- Roof between the two side shells of a benchtop PCR instrument. It goes on after them and has no visible screws; with the rear panel off, a hand inside must be able to free it.
- 1,500 are needed a year.
- Datum (mm): x from the mid-plane, y rearward from the sample block's centre, z up from the bench.
- Side shells: edges x ±112. Ledges at z 346.6 have slots at x ±106, y 160, 265 and 370, 4.2 wide in x and 4.6 long in y. Catches 14 long at y 212 and 318 start at x ±112, underside z 345.1.
- The lid slides back beneath, to y 354; its crown is at z 345.5.
- Rear panel: upper edge z 333.5, y 411 to 413.
- Nothing may stand above z 400, where a shelf may hang.
- Wiped with 70% ethanol.

As no screw may show, the roof has to locate, hold and release by its own shape. Injection moulding in PC-ABS V0 gives the pegs and snaps with the 3 mm wall.

- Six pegs, tapering from 4 to 3.8 mm, drop into the ledges' slots. They also tie the two side shells together at the top.
- Four barbs hook 0.8 mm under the catches. Each sits in the middle of a bridge, 40 mm long and 1.8 mm thick, parted from the roof by a 1.1 mm slot. Without the slot the root would hold it stiff. Springing 0.8 mm strains it by 12 x 1.8 x 0.8 / 40² = 1.1%, which PC-ABS stands.
- The bridges hang inside the roof, where a finger can press them inward once the rear panel is off.
- At 223.2 mm wide, it leaves 0.4 mm to each side shell.
- The front lip hangs down to z 349, 3.5 mm above the lid's crown.

The part in CadQuery (millimetres):

```python
"""Top shell."""

import math
import cadquery as cq

WALL, SEAM = 3, 0.4
REAR = 416  # rear face
SHELL = (150.5, 344.5), 356  # shoulder and crown, seen from the front
FRONT = (139, 337), 346.5
REAR_ROUND, REAR_RIM = 28, 22
RIM = 125, 365
TOP_HALF = 112
LEDGES, HOOKS, SEAM_Z, PEG_X = [160, 265, 370], [212, 318], 346.6, 106  # the top shell rests, snaps in and pegs the sides together
SNAP_L = 50
SNAP_SPAN = 40
BARB_L = 10


def crown_arc(sizes):
    """Radius and axis height of a crowned top."""
    (sx, sz), crown = sizes
    rise = crown - sz
    radius = (sx**2 + rise**2) / (2 * rise)
    return radius, crown - radius


def crown_cylinder(sizes, inset):
    radius, axis_z = crown_arc(sizes)
    return cq.Workplane("XZ", origin=(0, 100, axis_z)).circle(radius - inset).extrude(-50)


def make_skin():
    """The crowned roof, rounded down to the rear rim."""
    crown = SHELL[1]
    axis_z = crown_arc(SHELL)[1]
    y, z = REAR - REAR_ROUND, crown - REAR_ROUND  # centre of the rear round
    rim_z = crown - REAR_RIM
    outer, inner = REAR_ROUND, REAR_ROUND - WALL
    diagonal = math.sqrt(0.5)
    return (
        cq.Workplane("YZ")
        .moveTo(120, crown)
        .lineTo(y, crown)
        .threePointArc(
            (y + outer * diagonal, z + outer * diagonal),
            (y + math.sqrt(outer**2 - (rim_z - z) ** 2), rim_z),
        )
        .lineTo(y + math.sqrt(inner**2 - (rim_z - z) ** 2), rim_z)
        .threePointArc(
            (y + inner * diagonal, z + inner * diagonal),
            (y, crown - WALL),
        )
        .lineTo(120, crown - WALL)
        .close()
        .revolve(16, (0, axis_z), (1, axis_z))
        .rotate((0, 0, axis_z), (0, 1, axis_z), -8)
    )


def make_top_shell():
    lip = (
        cq.Workplane("YZ")
        .polyline([(120, 340), (133, 340), (133.4, 365), (120, 365)])
        .close()
        .extrude(TOP_HALF, both=True)
        .intersect(crown_cylinder(SHELL, 1))
        .cut(crown_cylinder(FRONT, -2.5))
    )
    trim = (
        cq.Workplane("YZ")
        .polyline([(131.5, 340), (REAR + 5, 320), (REAR + 5, 365), (RIM[0] + 0.6, RIM[1])])
        .close()
        .extrude(TOP_HALF - SEAM, both=True)
    )
    shell = make_skin().union(lip).intersect(trim)

    # bridges and their barbs
    for outline, length in (
        (((-2.4, 2), (-2.3, -5), (-0.5, -5), (-0.41, 2)), SNAP_L),
        (((-1, -5), (-0.5, -5), (0.8, -2), (0.78, -1.62), (-1, -1.6)), BARB_L),
    ):
        for y in HOOKS:
            for s in (1, -1):
                hook = (
                    cq.Workplane("XZ", origin=(0, y, 0))
                    .polyline([(s * (TOP_HALF + x), SEAM_Z + z) for x, z in outline])
                    .close()
                    .extrude(length / 2, both=True)
                )
                shell = shell.union(hook)

    slots = (
        cq.Workplane("XY", origin=(0, 0, SEAM_Z - 1.2))
        .pushPoints([(x, y) for x in (-TOP_HALF, TOP_HALF) for y in HOOKS])
        .rect(5, SNAP_SPAN)
        .extrude(1.1)
    )
    shell = shell.cut(slots)

    for x in (-PEG_X, PEG_X):
        for y in LEDGES:
            peg = cq.Solid.makeCone(1.9, 2, 5, pnt=cq.Vector(x, y, SEAM_Z - 3))
            shell = shell.union(cq.Workplane(obj=peg))
    return shell


result = make_top_shell()
```
